This piece joins a robot arm's lower link to its shoulder.

Below it is a round shoulder drum, 124 mm across, with a flat-bottomed slot milled across it. The slot's floor is our datum plane, 54 mm from the shoulder's axis; the slot is 54.2 mm wide along that axis. Four M6 threads open in the floor, at ±20 along the axis and ±17 across it.

Above it, a flat tube begins 10 mm from the datum: 25 mm wide along the axis, 50 deep, 2.5 wall, inside corners of 5.5 mm radius. Its narrow sides have clearance holes for M6 at 10 and 30 mm from its end.

The shoulder bends the joint with up to 204 N m, and the turret adds up to 100 N m sideways. The arm works outdoors and must come apart for repair. Make 40 a year.

The joint must carry 204 N m and still unscrew, so I make a flange with a spigot, milled in one piece from 6061-T6. A weld at this corner would soften the alloy where it is stressed most.

The flange is 54 × 50 mm and 10 thick. It fits the 54.2 mm slot, whose walls take twist off the screws. Tilting about its edge, it pulls the two far screws with 204,000 × 42 / (2 × (42² + 8²)) = 2.3 kN each, and the turret can add 1.0 kN. Their heads sink 4 mm, which leaves 6 mm of metal beneath.

The spigot is 19.7 × 44.7 mm, 0.15 smaller than the raw tube on every side, and 40 long, so both screw rows find metal. The M6 threads enter from the narrow sides. A 14 mm bore lightens it and stops 3 mm above the flange. At the screw holes the shoulder's bending gives about 50 MPa, and the turret adds up to 41.

The model, in CadQuery:

```python
"""Link foot."""

import cadquery as cq

RAW = 0.3  # off a spigot in the raw bore of a tube
CLEAR = {2: 2.4, 2.5: 2.9, 3: 3.4, 4: 4.5, 5: 5.5, 6: 6.6, 8: 9}
BOX_W = 25
BOX_H = 50
BOX_WALL = 2.5
BOX_R = 8
BOX_FROM = 64
SPIGOT_L = 40
SPIGOT_SCREWS = (10, 30)
FOOT_SEAT, FOOT_SCREWS = 54, [(x, y) for x in (-20, 20) for y in (-17, 17)]


def box_spigot(root):
    """Fills the flat tube's end, with two tapped holes on each narrow side."""
    w, h = BOX_W / 2 - BOX_WALL - RAW / 2, BOX_H / 2 - BOX_WALL - RAW / 2
    screws = (
        cq.Workplane("XZ")
        .pushPoints([(0, root + z) for z in SPIGOT_SCREWS])
        .circle(6 / 2)
        .extrude(h, both=True)
    )
    return (
        cq.Workplane("XY", origin=(0, 0, root))
        .box(2 * w, 2 * h, SPIGOT_L, centered=(True, True, False))
        .edges("|Z")
        .fillet(BOX_R - BOX_WALL)
        .faces(">Z")
        .workplane()
        .hole(14, SPIGOT_L - 3)
        .cut(screws)
    )


foot = (
    cq.Workplane("XY")
    .box(54, BOX_H, BOX_FROM - FOOT_SEAT, centered=(True, True, False))
    .edges("|Z")
    .fillet(5)
    .faces(">Z")
    .workplane()
    .pushPoints(FOOT_SCREWS)
    .cboreHole(CLEAR[6], 11, 4)
    .union(box_spigot(BOX_FROM - FOOT_SEAT))
)

result = foot
```
